Under a launcher's beam hangs a 12 V winch that draws rubber cords with a 5 mm steel rope. We need the piece that holds the rope's fairlead in line with the drum. It is clamped between the winch's feet and four spacers under the beam.

Datum: the middle of the foot bolts, on the feet's upper face; x forward along the rope, z up.

- Four M8 bolts at x ±38, y ±68.
- Fairlead: its back at x 99, its middle at z −28; flange 124 × 42, mouth 76 × 16, two M6 screws at y ±50.
- The winch reaches forward to x 66.
- A control unit hangs down to z +11.
- The rope pulls 2.4 kN. At the fairlead it pushes up to 300 N sideways or up and down.
- Outdoors, often wet. 60 a year.

One sheet can do both jobs: lie flat under the spacers and turn down in front as the fairlead's seat. I take 3.42 mm mild steel, laser cut with a single bend, then powder coated.

The flat part is 170 mm wide, which leaves 12.5 mm of metal outside the bolt holes. The lip reaches 52 mm below the feet's face, so the 42 mm fairlead lies wholly on it, clear of the bend. 

The lip has an 80 × 20 mm slot, 2 mm clear of the fairlead's mouth all round, and two 6.6 mm holes. A slot of the mouth's own 76 × 16 would be too tight: with the play of the M6 screws in both parts' holes its square laser-cut edge could stand 0.6 mm inside the mouth, where the rope rubs with up to 300 N and would fray. The lip's inner face is at x 95.6, so there is room for lock nuts ahead of the winch.

A 104 × 100 mm window in the flat part saves about 280 g. It stays 13.5 mm inside the bolt holes across the width, and leaves a 20 mm strip before the bend. The two 35 mm strips beside it take the rope's push up or down: 300 N × 57 mm on 136 mm³ is 125 MPa.

The model, in CadQuery:

```python
"""Winch plate. The origin is at the beam's rear end, on its underside; the brief's datum lies at x 210, z -35."""

import cadquery as cq

T_STEEL = 3.42
CLEAR = {3: 3.4, 4: 4.5, 5: 5.5, 6: 6.6, 8: 9, 10: 11}  # clearance holes
WINCH_AT = (210, -95)
WINCH_FOOT = (38, 68)
WINCH_TOP = -35
WINCH_PLATE_X, WINCH_PLATE_W, WINCH_LIP, FAIRLEAD_Z, FAIRLEAD_PITCH = (158, 309), 170, 52, -63, 100
WINCH_WINDOW = (104, 100)
BEND = T_STEEL + 0.6  # inside radius
ROPE_SLOT = (80, 20)  # 2 clear of the fairlead's mouth all round

plate = (
    cq.Workplane("XZ")
    .moveTo(WINCH_PLATE_X[0], WINCH_TOP)
    .hLineTo(WINCH_PLATE_X[1] - T_STEEL - BEND)
    .tangentArcPoint((BEND, -BEND))
    .vLineTo(WINCH_TOP - WINCH_LIP)
    .hLine(T_STEEL)
    .vLineTo(WINCH_TOP - BEND)
    .tangentArcPoint((-BEND - T_STEEL, BEND + T_STEEL))
    .hLineTo(WINCH_PLATE_X[0])
    .close()
    .extrude(WINCH_PLATE_W / 2, both=True)
)

winch_holes = (
    cq.Workplane("XY", origin=(WINCH_AT[0], 0, WINCH_TOP))
    .rarray(2 * WINCH_FOOT[0], 2 * WINCH_FOOT[1], 2, 2)
    .circle(CLEAR[8] / 2)
    .extrude(T_STEEL)
)

window = (
    cq.Workplane("XY", origin=(sum(WINCH_PLATE_X) / 2 - 4, 0, WINCH_TOP))
    .rect(*WINCH_WINDOW)
    .extrude(T_STEEL)
    .edges("|Z")
    .fillet(12)
)

fairlead = cq.Workplane("YZ", origin=(WINCH_PLATE_X[1], 0, FAIRLEAD_Z))
rope_slot = fairlead.slot2D(*ROPE_SLOT).extrude(-T_STEEL)
fairlead_holes = (
    fairlead.pushPoints([(-FAIRLEAD_PITCH / 2, 0), (FAIRLEAD_PITCH / 2, 0)])
    .circle(CLEAR[6] / 2)
    .extrude(-T_STEEL)
)

result = plate.cut(winch_holes).cut(window).cut(rope_slot).cut(fairlead_holes)
```
